- Joins two neighbouring panels of a removable door in a many-sided drum, 240 a year.
- Datum: the drum's axis, and the top of its floor plate.
- Panels: 1.2 thick sheet, inner faces 210.5 from the axis, meeting at 20°. Each has 3.4 holes 6 from the corner line, at heights 10 and 124, for M3 × 6 screws.
- On some doors a 5 mm sill hangs under the foot by an M4 × 12 countersunk screw, 206 from the axis.
- Deck overhead: height 134. The door must come out between floor and deck without being tilted.
- A cover behind leaves a pocket 23 wide that starts 199.5 from the axis.
- Loads: handling and knocks. Humid air, splashes.

Two panels meeting at a shallow corner need a seat each and enough metal for threads. A bar of constant section does both, so it is sawn from bevelled 6061 strip, then drilled and tapped in a jig.

The front has two faces at 20° to match the panels. At 22 mm wide, each panel gets an 11 mm seat with its screw about in the middle. The bar is 13.7 mm deep at the ridge, which leaves room for M3 threads 6 mm deep; the screws use 4.8 mm of them. Its back stays 0.5 mm clear of the cover.

It is 133 mm long in a 134 mm opening, so the door slides straight out. The foot has an M4 thread 12 mm deep, of which the sill's screw uses 7 mm. Every stile gets that thread, so one part serves all doors.

The part in FreeCAD (millimetres):

```python
"""Door stile. It stands on the floor plate's top, z = 0; its origin lies 206 from the drum's axis, and x points outward."""

import math
import FreeCAD as App
import Part
from FreeCAD import Vector

PITCH = {3: 0.5, 4: 0.7, 5: 0.8, 6: 1, 8: 1.25}  # ISO coarse threads


def grid(wide, deep, x=0, y=0):
    return [(x + i * wide / 2, y + j * deep / 2) for j in (-1, 1) for i in (-1, 1)]


def pos(x, y, z=0):
    return App.Placement(Vector(x, y, z), App.Rotation())


def turn(axis, angle):
    return App.Placement(Vector(0, 0, 0), App.Rotation(axis, angle))


FLOOR_Z, FLOOR_T = 42, 5
DECK_Z = 181
FLOOR_TOP = FLOOR_Z + FLOOR_T
DRUM_H = DECK_Z - FLOOR_TOP
FACETS = 18
FACET = 360 / FACETS
PANEL_R = 210.5
FACET_W = 2 * PANEL_R * math.tan(math.radians(FACET / 2))
PANEL_HOLES = grid(FACET_W - 2 * 6, DRUM_H - 2 * 10)
# A panel's own x runs along the facet, its y up and its z outward
UPRIGHT_FACE = App.Rotation(Vector(0, 1, 0), Vector(0, 0, 1), Vector(1, 0, 0), "ZXY")
PANELS = [turn(Vector(0, 0, 1), FACET * (k + 0.5)) * App.Placement(Vector(PANEL_R, 0, FLOOR_TOP + DRUM_H / 2), UPRIGHT_FACE) for k in range(FACETS)]
UPRIGHT_R, UPRIGHT_W, UPRIGHT_BACK = 206, 22, 6
UPRIGHT_THREAD, PANEL_THREAD = 12, 6
DOOR_PLAY = 0.5
STILE_H = DRUM_H - 2 * DOOR_PLAY
FLIP = turn(Vector(1, 0, 0), 180)


def tapped(size, depth, place):
    """A blind thread at the given placement, drilled three pitches deeper."""
    down = Vector(0, 0, -1)
    thread = Part.makeCylinder(size / 2, depth, Vector(0, 0, 0), down)
    drill = Part.makeCylinder((size - PITCH[size]) / 2, depth + 3 * PITCH[size], Vector(0, 0, 0), down)
    return thread.fuse(drill).transformed(place.toMatrix())


def upright_section():
    ridge = PANEL_R / math.cos(math.radians(FACET / 2)) - UPRIGHT_R
    eave = ridge - UPRIGHT_W / 2 * math.tan(math.radians(FACET / 2))
    return [(-UPRIGHT_BACK, -UPRIGHT_W / 2), (eave, -UPRIGHT_W / 2), (ridge, 0), (eave, UPRIGHT_W / 2), (-UPRIGHT_BACK, UPRIGHT_W / 2)]


def upright_panel_seats():
    """The screw holes of the two panels that meet on the stile."""
    return [pos(-UPRIGHT_R, 0, -FLOOR_TOP) * PANELS[0 if x < 0 else -1] * pos(x, y) for x, y in PANEL_HOLES]


length = STILE_H
tapped_ends = [FLIP]

points = [Vector(x, y, 0) for x, y in upright_section()]
bar = Part.Face(Part.makePolygon(points + points[:1])).extrude(Vector(0, 0, length))
for place in tapped_ends:
    bar = bar.cut(tapped(4, UPRIGHT_THREAD, place))
for place in upright_panel_seats():
    bar = bar.cut(tapped(3, PANEL_THREAD, place))

result = bar.removeSplitter()
Part.show(result)
```
